- Carry a drone motor's rotating bell in its two bearings, and centre the propeller on top.
- Datum: the bell's flat top, where the propeller sits.
- The bell is bored 11.97 mm and is 10 mm deep at its hub.
- Below it follow, on a 12 mm bore: a bearing from 10 to 18, a loose sleeve to 28, and a second bearing to 36. Their inner rings must be clamped as one stack by an M6 screw with a 17 mm washer from below.
- The propeller hub has a pilot bore of 18.04 mm, 3 mm deep.
- Propeller lift pulls the bell up with 216 N at 4,400 rpm. Torque doesn't pass through the shaft.
- Spray reaches it.
- 12,000 a year.

Lift tries to draw the bell off the top of the shaft, so I give the shaft a head instead of trusting the press fit. The head is 18 mm across and 2.5 mm high. It also fits the propeller's pilot bore, with 0.5 mm free above it.

A headed pin is quickest made by cold heading from wire slightly over 12 mm thick, which wastes no bar. 304 stainless stands the spray. The shank is then ground to 11.995 mm, a press fit in the bell and a close sliding fit in the bearings, and the head is ground true to it.

The shank is 35.7 mm long, 0.3 mm short of the stack. The end washer therefore bears on the inner ring and not on the shaft. The M6 thread is 13 mm deep. Round it 85 mm² of steel remains, so 216 N adds only 2.5 MPa.

The part in build123d (millimetres):

```python
"""Rotor shaft."""

import math
from build123d import *

DRAFT = 0.6  # degrees; the default of lean(), not used on this shaft
BEARING_BORE = 12
BEARING_Z = (44, 62)
SHAFT_D = BEARING_BORE - 0.005
BELL_TOP = 80
SHAFT_HEAD_D, SHAFT_HEAD_T = 18, 2.5


def lean(length, degrees=DRAFT):
    return abs(length) * math.tan(math.radians(degrees))


def spun(profile, axis=Axis.Z):
    """A solid of revolution from (radius, length) pairs."""
    points = [(r, 0, h) if axis == Axis.Z else (h, r, 0) for r, h in profile]
    return Solid.revolve(Face(Wire.make_polygon(points)), 360, axis)


SHAFT_TAP = (0.5, 6, 1, 13, 17)


def tapped_pin(head_d, head_t, d, length, edge, thread, pitch, tapped, drilled):
    """A pin with a flat head and a tapped end; the origin is under its head."""
    core = (thread - pitch) / 2
    with BuildPart() as pin:
        Cylinder(head_d / 2, head_t, align=(Align.CENTER, Align.CENTER, Align.MIN))
        Cylinder(d / 2, length, align=(Align.CENTER, Align.CENTER, Align.MAX))
        chamfer([pin.edges().sort_by(Axis.Z)[i] for i in (0, -1)], edge)
        add(Pos(0, 0, -length) * spun([(0, 0), (thread / 2, 0), (thread / 2, tapped), (core, tapped), (core, drilled), (0, drilled + lean(core, 31))]), mode=Mode.SUBTRACT)
    return pin.part


SHAFT_L = BELL_TOP - BEARING_Z[0] - 0.3  # it ends short, so that its screw clamps the inner rings and their sleeve

result = tapped_pin(SHAFT_HEAD_D, SHAFT_HEAD_T, SHAFT_D, SHAFT_L, *SHAFT_TAP)
```
